- Holds a handle's backing plate off the side frame of a machine that two people lift.
- Inner neighbour: a 3 mm steel frame with a 4.5 mm hole.
- Outer neighbour: a 4 mm plate with a countersunk hole for an M4 screw. The facing sides of frame and plate are 73 mm apart, and the holes are in line.
- Three stays share a handle's 300 N. The nearest takes up to 150 N, square to its axis at the outer end.
- A rocker swings past one of them, so keep within 18 mm of the axis.
- Inside a cabinet: warm, some steam and flour.
- Needed: 2,400 a year.

The gap fixes the length at 73 mm, and the countersink asks for an M4 thread. What's left to choose is the diameter.

As a cantilever the stay sees 150 N x 73 mm = 11 N m. In a 12 mm bar, with a section modulus of 170 mm³, that is 65 MPa, far below the yield of 6061-T6. The joint is the tighter point. The end face is 11 mm across inside its chamfer, so the screw must pull about 11 N m / 5.5 mm = 2 kN to keep the stay from tipping over its edge. A thinner bar would raise that pull.

Drawn aluminium bar needs no plating and comes to size, so the work is sawing, a 0.5 mm chamfer and one thread per end. Each thread is 12 mm deep. Both ends are alike, so it can't be fitted the wrong way round. At 12 mm it also stays well clear of the rocker.

CAD program (build123d, mm):

```python
"""Stay."""

import math
from build123d import *

SKIN = 1
PLATE = 3
PITCH = {3: 0.5, 4: 0.7, 5: 0.8, 6: 1, 8: 1.25, 10: 1.5, 12: 1.75, 24: 3}
LEAD_IN = 0.5
CABINET_W = 380
PANEL_Y = CABINET_W / 2 - SKIN  # outer face of the side panels
BACKING_T = 4
STAY_D = 12
STAY_THREAD = (4, 12)
FRAME_Y = 108
FLIP = Rot(180, 0, 0)
FRAME_OUT = FRAME_Y + PLATE
STAY_L = PANEL_Y - SKIN - BACKING_T - FRAME_OUT


def pilot_depth(d, depth):
    return depth + math.ceil(3 * PITCH[d])


def tap(places, d, depth, under=0):
    """Blind threads that start so far under each place, with the tap drill's hole beyond them."""
    core, deep = (d - PITCH[d]) / 2, pilot_depth(d, depth)
    section = Plane.XZ * outline((0, 0), (d / 2, 0), (d / 2, -depth), (core, -depth), (core, -deep), (0, -deep - 0.6 * core))
    with Locations(*[place * Pos(0, 0, -under) for place in places]):
        add(Solid.revolve(section, 360, Axis.Z), mode=Mode.SUBTRACT)


def outline(*points):
    return Face(Wire.make_polygon([Vector(p) for p in points]))


def turned(*points):
    """Revolves a half section of (radius, z) about z."""
    revolve(Plane.XZ * outline(*points), Axis.Z)


def rod_with_tapped_ends(d, length, thread, depth):
    r = d / 2
    turned((0, 0), (r - LEAD_IN, 0), (r, LEAD_IN), (r, length - LEAD_IN), (r - LEAD_IN, length), (0, length))
    tap([FLIP, Pos(0, 0, length)], thread, depth)


with BuildPart() as part:
    rod_with_tapped_ends(STAY_D, STAY_L, *STAY_THREAD)

result = part.part
```
